- Keeps grass and grit off the bearing in a robotic mower's caster wheel.
- Datum: the bearing's outer side face, z away from the wheel's middle.
- Fixed collar on the axle: 14 mm in diameter from z 0 to 5, then a flange of 16 mm to z 6. The shield stands still on it.
- Turning wheel: round the bearing it has a conical recess, 16.5 mm in radius at z 0 and 25 mm at z 19, where its side face lies. Only the bearing's inner ring stands still.
- On two of the four places, an M10 nut, 16 mm across flats, sits from z 6 to 17.4 and is tightened with a socket about 24 mm across.
- No load but wet grass and a hose. Needed: 6,000 a year.

A rubbing seal would wear and drag, so this shield works by a narrow gap. It is a cone that follows the wheel's recess, about 1.2 mm away from it all the way from z 1 to 18. Grass has to climb a long, tight slot to reach the bearing.

The shield is of acetal (POM), black against sunlight. PA6 is tough and gives a little, but it swells in the wet, which does not suit a part that is only pressed on. The bore is 13.85 mm on a 14 mm collar and 4 mm long. It stops against the collar's flange, so its place needs no measuring. At the other end 1 mm stays free before the bearing.

In PA6, with a press of 0.08 mm, the shield would not stay tight. PA6 grows by about 0.7% in damp air and over 2% when soaked, which opens the bore by 0.1 to 0.3 mm. The loose shield could then slide in and rub on the bearing's turning outer ring. In acetal, water and a hot day take about 0.07 mm of the 0.15 mm press, and the rest holds. The press stretches the bore by 1.1%, which acetal bears.

The cone is open outward. At the nut's foot it is still 32 mm across inside, enough for the socket.

Walls are 1.6 to 2 mm. The shape has no undercut, so a plain two-part mould makes it, gated at the rim.

The model, in build123d:

```python
"""Caster shield. Pressed on a collar, up to its flange, it keeps grass off the bearing. Here z = 0 is the wheel's middle; the brief's datum, the bearing's outer face, lies at z = 18"""

import math
from build123d import *

CASTER_W = 76
CASTER_BEARING = (10, 26, 8)  # 6000
COLLAR_D = 14
COLLAR_H = 6
COLLAR_FLANGE = (16, 1)
SPACER_L = 20


def grown(points, by):
    """A counter-clockwise outline moved outward."""
    out = []
    for a, b, c in zip([points[-1], *points], points, [*points[1:], points[0]]):
        m, n = (Vector(q[1] - p[1], p[0] - q[0]).normalized() for p, q in ((a, b), (b, c)))
        shift = (m + n) * (by / (1 + m.dot(n)))
        out.append((b[0] + shift.X, b[1] + shift.Y))
    return out


def outline(points, r=0.0, by=0.0, on=Plane.XY):
    """The sketch inside these corners, grown by "by". Outside corners take the radius r; a third number gives a corner its own."""
    spots, runs = [Vector(p) for p in grown(points, by)] if by else [Vector(p[0], p[1]) for p in points], []
    for p, a, b, c in zip(points, [spots[-1], *spots], spots, [*spots[1:], spots[0]]):
        u, v = (b - a).normalized(), (c - b).normalized()
        turn = u.cross(v).Z
        radius = p[2] if len(p) > 2 else r * (turn > 0)
        if radius:
            radius, half = radius + math.copysign(1, turn) * by, math.acos(u.dot(v)) / 2
            back = radius * math.tan(half)
            runs.append((b - u * back, b + (v - u).normalized() * radius * (1 / math.cos(half) - 1), b + v * back))
        else:
            runs.append((b,))
    edges = []
    for run, after in zip(runs, [*runs[1:], runs[0]]):
        edges += [Edge.make_three_point_arc(*run)] if len(run) > 1 else []
        edges += [Edge.make_line(run[-1], after[0])] if (run[-1] - after[0]).length > 1e-6 else []
    return on.from_local_coords(Face(Wire(edges)))


def section(points, r=0.0):
    """A sketch of (radius, z) corners, to revolve about z."""
    return outline(points, r, on=Plane.XZ)


BEARING_END = SPACER_L / 2 + CASTER_BEARING[2]
CASTER_FACE = CASTER_W / 2 - 1

r, low, top = COLLAR_D / 2, BEARING_END + 1, BEARING_END + COLLAR_H - COLLAR_FLANGE[1]
with BuildPart() as shield:
    # The bore is 0.15 under the collar, for acetal
    revolve(section([(r - 0.075, low), (15.6, low), (23.2, CASTER_FACE - 1), (21.4, CASTER_FACE - 1), (14.6, low + 1.8), (r + 1.9, low + 1.8), (r + 1.8, top), (r - 0.075, top)]), Axis.Z)

result = shield.part
```
